- Carries a delivery robot's electronics as one unit that is built on the bench; 60 a year.
- It goes in through a rear opening 360 mm wide and 320 mm high. Datum: that opening's centre.
- Behind it, five M5 standoffs at (±155, ±130) and (−2, 20).
- Six cased units, each held by two M4 screws at opposite corners. Flange size, then screw offsets from the unit's centre:
  - computer 150 × 100, (70, 42)
  - modem 86 × 50, (38, 17)
  - satellite receiver 64 × 40, (27, 12)
  - 12 V converter 96 × 60, (43, 22)
  - 5 V converter 64 × 40, (27, 12)
  - standby battery 104 × 56, (47, 20)
- One circuit board, 110 × 80, on four M3 standoffs at 100 × 70.
- The units weigh 1.5 kg together and are shaken by paving. The robot is short of mass to spare.

Seven units have to share a plate that still passes the opening, so I make it 340 × 290 mm, which leaves 10 mm at each side and 15 mm above and below.

It is 4 mm 5052 aluminium. That thickness gives an M4 thread one full diameter of grip, so the units screw straight into the plate and need no nuts behind it. The twelve threads and the holes for the board's standoffs are drilled in a jig after laser cutting.

The fifth mounting screw, near the middle, keeps the plate from drumming between its corners.

Mass is tight, and the laser cuts windows for little. Eleven of them take out 54% of the area, or 0.57 kg of 1.06 kg. They lie under the units and between them; the metal that stays carries the flanges' screws and links the five mountings. The metal stays bare, as 5052 resists damp.

The model, in build123d:

```python
"""Computer tray."""

from functools import cache
from build123d import *

SIDES = (-1, 1)
TRAY = (340, 290, 4)
TRAY_SCREWS = [(-155, -130), (-155, 130), (155, -130), (155, 130), (-2, 20)]
UNIT_EAR = 10
UNITS = {
    "Motor controller": ((96, 60, 22), [(36, 0), (-36, 0), (0, 18), (0, -18), (36, 18)]),
    "Battery connector": ((50, 34, 18), [(-15, 0), (15, 0), (0, 0)]),
    "Contactor": ((44, 40, 46), [(-12, -10), (12, -10), (0, 11)]),
    "Inertial unit": ((30, 28, 12), [(0, 6), (0, -6)]),
    "Charge diode": ((36, 20, 16), [(-10, 0), (10, 0)]),
    "Computer": ((130, 100, 44), [(x, 40) for x in (-54, -36, -18, 0)] + [(54, y) for y in (36, 12, -12)] + [(-30, -40)]),
    "Modem": ((66, 50, 24), [(-22, 15), (0, 15), (-22, -14), (10, -14)]),
    "Satellite receiver": ((44, 40, 18), [(0, 11), (-11, -11), (11, -11)]),
    "Converter 12 V": ((76, 60, 28), [(-26, -18), (-26, 18), (0, 18), (26, 18), (26, -18), (0, -18)]),
    "Converter 5 V": ((44, 40, 20), [(-12, -10), (12, 10)]),
    "Standby battery": ((84, 56, 42), [(-30, -16), (30, 16)]),
}
SAFETY_SCREWS = (50, 35)
SAFETY_AT = (98, -20)


def four(x, y):
    return [(i * x, j * y) for i in SIDES for j in SIDES]


TRAY_UNITS = [("Computer", Pos(-85, 62)), ("Modem", Pos(42, 100)), ("Satellite receiver", Pos(128, 92)), ("Converter 12 V", Pos(-105, -70)), ("Converter 5 V", Pos(-10, -100)),
              ("Standby battery", Pos(90, -100))]
CLEARANCE = {3: 3.4, 4: 4.5, 5: 5.5, 6: 6.6, 8: 9}
STANDOFF = {3: 4.2, 4: 7.1, 5: 7.1}


def unit_holes(name):
    length, width, _ = UNITS[name][0]
    return [(side * (length + UNIT_EAR) / 2, side * (width / 2 - 8)) for side in SIDES]


def unit_screws(units):
    return [place * Pos(hole) for name, place in units for hole in unit_holes(name)]


TRAY_TAPS = [(*tuple(p.position)[:2], 4) for p in unit_screws(TRAY_UNITS)]
TRAY_WINDOWS = [(SAFETY_AT, (84, 80)), ((90, -102), (78, 62)), ((42, 104), (60, 60)), ((-75, 124), (136, 24)), ((-97, -122), (92, 28)), ((-10, -102), (38, 62)), ((127, 106), (36, 58)),
                ((-85, 61), (124, 82)), ((-61, -14), (194, 48)), ((-105, -73), (70, 50)), ((80, 47), (156, 36))]
SAFETY_HOLES = [(SAFETY_AT[0] + x, SAFETY_AT[1] + y) for x, y in four(*SAFETY_SCREWS)]


@cache
def make_computer_tray():
    with BuildPart() as tray:
        with BuildSketch():
            RectangleRounded(*TRAY[:2], 8)
            for x, y, d in [*TRAY_TAPS, *[(*p, CLEARANCE[5]) for p in TRAY_SCREWS], *[(*p, STANDOFF[3]) for p in SAFETY_HOLES]]:
                with Locations((x, y)):
                    Circle(d / 2, mode=Mode.SUBTRACT)
            for at, size in TRAY_WINDOWS:
                with Locations(at):
                    RectangleRounded(*size, 8, mode=Mode.SUBTRACT)
        extrude(amount=TRAY[2])
    return tray.part


result = make_computer_tray()
```
